Two uprights form the column of a lifting machine; this is the right one, 60 a year. x runs from the column's middle, y back from the carriage's rear face, z from the lower end.

1. Length 1,960 mm between two end plates, each with M12 screws at (185, 22), (104, 110), (104, 181), (186, 181) and 8 mm dowels at (103, 87), (188, 84), 14 mm deep.
2. A rail 28 mm wide lies at x 122 with its back at y 75, z 70 to 1,910. M8 screws every 80 mm from z 110.
3. Guide blocks load it with 5 kN each, outward, inward or sideways. They fill x 92 to 152, y 30 to 69.
4. A lift shelf passes at x 84. A bellows, x up to 169, needs a frame beside it.
5. M8x1 sensors: facing forward at x 161, z 453 and 538; facing inward at y 150, z 1,405.
6. Ties: M6 at y 195, x 135, z 202, 835 and 1,468, each ±22.
7. Side panel: M5 at y 160, every 450 mm from z 80.

One constant section nearly two metres long, with a frame, a rail seat and screw ports, suits an extrusion in 6063-T6. It needs only one die.

A lip 30 mm wide frames the bellows. It starts at y 3, so the carriage runs 3 mm clear of it. Behind it, a box from x 90 to 200 reaches back to y 195, with walls of 8 mm. Under the rail the wall is 14 mm thick, to give the M8 screws thread against the blocks' pull.

An extrusion isn't straight enough for a rail. The seat is therefore milled 3 mm into the face, which leaves a shoulder at x 136 that takes side load to the right; to the left, the rail's screws hold it. Ends and seat are cut in one clamping, so that they are square to each other.

The M12 ports are part of the section and only need tapping. The dowels stand in thickened bosses. Each sensor has a 14 mm hole in the rear wall for its cable.

CAD program (CadQuery, mm):

```python
"""Right upright."""

import cadquery as cq

BASE_Z = 100
BASE_T = 30
BASE_TOP = BASE_Z + BASE_T
END_PLATE_T = 20
FOOT_TOP = BASE_TOP + END_PLATE_T
COLUMN_W = 400
COLUMN_H = 1960
SIDE_X = COLUMN_W / 2
LIP_W, UPRIGHT_IN, UPRIGHT_FACE, UPRIGHT_BACK, UPRIGHT_WALL = 30, 90, 72, 195, 8
LIP_FRONT = 3  # the running gap behind the carriage plate
RAIL_SEAT, RAIL_SEAT_T = 75, 14  # milled; the right rail lies against its shoulder
UPRIGHT_PORTS = [(185, 22), (104, 181), (186, 181), (104, 110)]  # M12 screw ports
UPRIGHT_DOWELS, COLUMN_DOWEL, COLUMN_DOWEL_DEPTH = [(103, 87), (188, 84)], 8, 14  # at both ends, in bosses three diameters across
PANEL_SCREW_Y = 160
PANEL_SCREW_Z = [FOOT_TOP + 80 + 450 * k for k in range(5)]
TIE_Z = (352, 985, 1618)
TIE_SCREWS = [(135, z) for z in (-22, 22)]
RAIL_X = 122
RAIL_W = 28
RAIL_Z = 220
RAIL_L = 1840
RAIL_PITCH = 80
RAIL_HOLE_Z = [RAIL_Z + RAIL_PITCH / 2 + RAIL_PITCH * k for k in range(RAIL_L // RAIL_PITCH)]
SENSOR_X = 161
SENSOR_Y = 150
SENSOR_EXIT_X = 150
SENSOR_EXIT_D = 14
LIFT_DOWN = 85
LIFT_UP = 1015
CARRIAGE_Z = 670
WING_Z0 = -170
SHELF_T = 40
SHELF_TOP = WING_Z0 + SHELF_T
CAM_Z0 = 18
TAP_DRILL = {3: 2.5, 4: 3.3, 5: 4.2, 6: 5, 8: 6.8, 10: 8.5, 12: 10.2, 16: 14, 20: 17.5}

SENSOR_Z = (CARRIAGE_Z - LIFT_DOWN + CAM_Z0, CARRIAGE_Z + LIFT_UP + SHELF_TOP, CARRIAGE_Z + CAM_Z0)

# The extrusion: a hollow lip that frames the bellows, and a box behind it with a thick seat for the rail.
lip = SIDE_X - LIP_W
lip_void = (
    cq.Workplane("XY")
    .moveTo(SIDE_X - LIP_W / 2, (33 + UPRIGHT_FACE) / 2)
    .rect(LIP_W - 2 * UPRIGHT_WALL, UPRIGHT_FACE - 33)
    .extrude(COLUMN_H)
    .edges("|Z")
    .fillet(2)
)
box_void = (
    cq.Workplane("XY")
    .moveTo((UPRIGHT_IN + SIDE_X) / 2, (UPRIGHT_FACE + UPRIGHT_BACK) / 2)
    .rect(SIDE_X - UPRIGHT_IN - 2 * UPRIGHT_WALL, UPRIGHT_BACK - UPRIGHT_FACE - 2 * UPRIGHT_WALL)
    .extrude(COLUMN_H)
    .pushPoints([(RAIL_X - 6, RAIL_SEAT)])
    .rect(48, 2 * RAIL_SEAT_T)
    .cutBlind(COLUMN_H)
    .pushPoints(UPRIGHT_PORTS[1:])
    .rect(22, 22)
    .cutBlind(COLUMN_H)
    .pushPoints(UPRIGHT_DOWELS)
    .rect(3 * COLUMN_DOWEL, 3 * COLUMN_DOWEL)
    .cutBlind(COLUMN_H)
    .edges("|Z")
    .fillet(2)
)
groove = cq.Workplane("XY").moveTo(SIDE_X - 9, LIP_FRONT).rect(2, 3).extrude(COLUMN_H)
rail_seat = cq.Workplane("XY").box(RAIL_X + RAIL_W / 2, RAIL_SEAT, COLUMN_H, centered=False)

body = (
    cq.Workplane("XY")
    .polyline([
        (lip, LIP_FRONT),
        (SIDE_X, LIP_FRONT),
        (SIDE_X, UPRIGHT_BACK),
        (UPRIGHT_IN, UPRIGHT_BACK),
        (UPRIGHT_IN, UPRIGHT_FACE),
        (lip, UPRIGHT_FACE),
    ])
    .close()
    .extrude(COLUMN_H)
    .edges("|Z")
    .fillet(1)
    .cut(groove)
    .cut(lip_void)
    .cut(box_void)
    .cut(rail_seat)
)

# Screw ports and dowels at both ends
top = cq.Workplane("XY", origin=(0, 0, COLUMN_H))
bottom = cq.Workplane("YX")
body = (
    body.copyWorkplane(top)
    .pushPoints(UPRIGHT_PORTS)
    .cboreHole(TAP_DRILL[12], 12, 32)
    .copyWorkplane(top)
    .pushPoints(UPRIGHT_DOWELS)
    .hole(COLUMN_DOWEL, COLUMN_DOWEL_DEPTH + 3)
    .copyWorkplane(bottom)
    .pushPoints([(y, x) for x, y in UPRIGHT_PORTS])
    .hole(12, 32)
    .copyWorkplane(bottom)
    .pushPoints([(y, x) for x, y in UPRIGHT_DOWELS])
    .hole(COLUMN_DOWEL, COLUMN_DOWEL_DEPTH + 3)
)

# Rail screws
body = (
    body.copyWorkplane(cq.Workplane("XZ", origin=(0, RAIL_SEAT, -FOOT_TOP)))
    .pushPoints([(RAIL_X, z) for z in RAIL_HOLE_Z])
    .hole(8, RAIL_SEAT_T)
)

# Tie screws and sensor cable exits in the back
back = cq.Workplane("ZX", origin=(0, UPRIGHT_BACK, -FOOT_TOP))
body = (
    body.copyWorkplane(back)
    .pushPoints([(tie + z, x) for tie in TIE_Z for x, z in TIE_SCREWS])
    .hole(6, UPRIGHT_WALL)
    .copyWorkplane(back)
    .pushPoints([(z, SENSOR_EXIT_X) for z in SENSOR_Z])
    .hole(SENSOR_EXIT_D, UPRIGHT_WALL)
)

# Sensors, M8x1
body = (
    body.copyWorkplane(cq.Workplane("XZ", origin=(0, UPRIGHT_FACE, -FOOT_TOP)))
    .pushPoints([(SENSOR_X, SENSOR_Z[0]), (SENSOR_X, SENSOR_Z[2])])
    .hole(8, UPRIGHT_WALL)
    .copyWorkplane(cq.Workplane("ZY", origin=(UPRIGHT_IN, 0, -FOOT_TOP)))
    .pushPoints([(SENSOR_Z[1], SENSOR_Y)])
    .hole(8, UPRIGHT_WALL)
)

# Panel screws in the outside
result = (
    body.copyWorkplane(cq.Workplane("YZ", origin=(SIDE_X, 0, -FOOT_TOP)))
    .pushPoints([(PANEL_SCREW_Y, z) for z in PANEL_SCREW_Z])
    .hole(5, UPRIGHT_WALL)
)
```
